- Job: a spacer at the hip of a small legged robot. It passes the clamping force of four M2 screws from the thigh to the inner race of the hip bearing, and turns with them.
- Datum: outer face of the bearing's inner race, heights outward.
- Inner race: 20 mm bore, 22.4 mm outside. The outer race stands still.
- A fixed retaining ring, 25 mm inside, lies from 0 to 0.64. The fixed housing round it ends at 1.9 and is 31.6 mm across.
- A 19.99 mm hub journal stands up to 2.4.
- The thigh's flat face, 26 mm across, lies at 4.4. Its 19.6 mm spigot reaches down to 2.7.
- The screws pass inside the journal, on a 14 mm circle.
- Load: 1.1 N m of tilt from a side knock.
- Indoor use; 1,600 a year.

The ring has to touch the inner race and nothing that stands still. Its nose is therefore 21.6 mm across, 0.4 a side inside the race's edge and 1.7 clear of the retaining ring. Above the housing it widens to a 27 mm flange, 2.2 thick, which gives the thigh a broad seat against tilt and runs 0.3 mm off the housing.

A 20.04 mm bore takes the hub's journal from below and the thigh's spigot from above, with a 0.3 mm lead-in on the thigh's side. That leaves the nose 0.78 mm of wall. The 1.1 N m tilt puts about 4 MPa on it, which is little for aluminium; plastic that thin would creep under the screws.

It is turned, bored and parted off from bar in one chucking, so bore and nose run true to each other, then anodised black. The coat grows 0.005 mm or more a side, which would use up the 0.01 mm between a plain 20 mm bore and the 19.99 mm journal. The bore is therefore drawn at its size before anodising, 20.04 mm, and turned to between 20.03 and 20.05 mm. Under a coat of 0.005 mm it clears the journal by 0.03 to 0.05 mm across.

The model, in CadQuery:

```python
"""Hip ring. The hub screws draw the thigh onto it, and so clamp the bearing's inner ring against the hub's flange.

z runs outward. The brief's datum, the outer face of the inner race, lies at z = 15.6. The collar is the fixed housing."""

import cadquery as cq

LEAD_IN = 0.3
COLLAR_L = 17.5
HIP_BEARING, HIP_BEARING_Z = (20, 27, 4), 11.6      # 6704
HIP_BEARING_TOP = HIP_BEARING_Z + HIP_BEARING[2]
HIP_SHOULDER = 21.6
HIP_RING_D, HIP_GAP = 27, 0.3                  # the metal ring between collar and thigh, and its gap to the collar
HIP_RING_BORE = 20.04                          # before anodising, within 0.01 either way; the coat narrows it by 0.01 or more
THIGH_Z = 20


ring = (
    cq.Workplane("XY", origin=(0, 0, HIP_BEARING_TOP))
    .circle(HIP_SHOULDER / 2)
    .extrude(THIGH_Z - HIP_BEARING_TOP)
    .faces(">Z").workplane()
    .circle(HIP_RING_D / 2)
    .extrude(-(THIGH_Z - COLLAR_L - HIP_GAP))
    .faces(">Z").workplane()
    .hole(HIP_RING_BORE)
    # a lead-in at the bore's mouth
    .faces(">Z").edges(cq.selectors.RadiusNthSelector(0))
    .chamfer(LEAD_IN)
)

result = ring
```
